Four fan units, each 56 mm wide, slide side by side on the floor of a switch and need guiding over their last stretch. Five M3 studs stand in the floor in a row at a pitch of 69 mm, one at each side of every unit. Taking the studs and the floor's top as datum, the units' side walls reach 6.5 mm up and their noses stop 24 mm in front of the studs; nothing may lie in their way behind that line. Ribs on the rear wall begin 13.2 mm behind the studs, and 4.2 mm standoffs rise 9.3 mm behind the first four. A board covers the floor from 27 mm in front of the studs forward, 5 mm up, and flaps swing 7.2 mm above the floor. A thumb can push a unit sideways with 20 N. Yearly need: 4,000.

Five separate channels would each turn on their single nut, so I join them by a rail into one piece of 0.8 mm galvanised steel. At 288 mm long and 4,000 a year it is cut by laser and bent on a press brake.

The channels are 12.4 mm wide, which leaves 56.6 mm between them: 0.3 mm of play on each side of a unit. Their walls stand 7 mm high, above the units' walls and 0.2 mm under the flaps. They run 32 mm and end 0.2 mm before the ribs. A push of 20 N near the top of one wall gives 20 x 5.7 = 114 N mm, about 33 MPa.

The rail is 10 mm wide and lies 1 mm in front of the units' noses, mostly under the board. Necks of 9.2 mm join it to the channels. Holes of 3.4 mm take the studs, and holes of 4.8 mm clear the standoffs.

The model, in FreeCAD:

```python
"""Fan frame. Five channels on a rail guide the fan carriers.

The floor's top lies at z = 1 and the row of studs at y = 248; y points to the rear.
"""

import FreeCAD as App
import Part
from FreeCAD import Vector

DEPTH = 265
TRAY_T = 1
LID_T = 0.8
GUIDE_T = 0.8
PLAY = 0.2  # between coated sheets
REAR = DEPTH - LID_T  # outside of the rear piers
M3_CLEAR = 3.4
BAY_PITCH = 69
BAY_PLAY = 0.3
PIER_X = [BAY_PITCH * i for i in range(-3, 4)]
PIER_RIB_H = 2
CARRIER_W = 56
CARRIER_Y = 224
GUIDE_Z = 8
FLAP_Y = 257.3
HINGES = [(x, FLAP_Y) for x in PIER_X[:4]]
FRAME_STUDS = [(x, 248) for x in PIER_X[:5]]


def about(middle, size):
    return middle - size / 2, middle + size / 2


def block(x, y, z):
    """A box between two values on each axis."""
    return Part.makeBox(x[1] - x[0], y[1] - y[0], z[1] - z[0], Vector(x[0], y[0], z[0]))


def round_bottom(box, radius):
    """Fillet the two bottom edges that run along y."""
    floor = box.BoundBox.ZMin + 0.01
    edges = [e for e in box.Edges if e.BoundBox.ZMax < floor and e.BoundBox.YLength > 0.01]
    return box.makeFillet(radius, edges)


t, half, top = GUIDE_T, (BAY_PITCH - CARRIER_W) / 2 - BAY_PLAY, GUIDE_Z
channel_y = (CARRIER_Y + 5, REAR - TRAY_T - PIER_RIB_H - PLAY)

outside = round_bottom(block(about(0, 2 * half), channel_y, (TRAY_T, top)), 2 * t)
inside = round_bottom(block(about(0, 2 * half - 2 * t), channel_y, (TRAY_T + t, top)), t)
channel = outside.cut(inside)

frame = block(
    (PIER_X[0] - half + 2 * t, PIER_X[4] + half - 2 * t),
    (CARRIER_Y - 11, CARRIER_Y - 1),
    (TRAY_T, TRAY_T + t),
)
parts = []
for x, _ in FRAME_STUDS:
    tab = block(about(x, 2 * half - 4 * t), (CARRIER_Y - 1, CARRIER_Y + 5), (TRAY_T, TRAY_T + t))
    parts += [tab, channel.translated(Vector(x, 0, 0))]
frame = frame.multiFuse(parts).removeSplitter()

holes = [Part.makeCylinder(M3_CLEAR / 2, top, Vector(x, y, 0)) for x, y in FRAME_STUDS]
holes += [Part.makeCylinder(4.8 / 2, top, Vector(x, y, 0)) for x, y in HINGES]
frame = frame.cut(holes)

result = frame
Part.show(result)
```
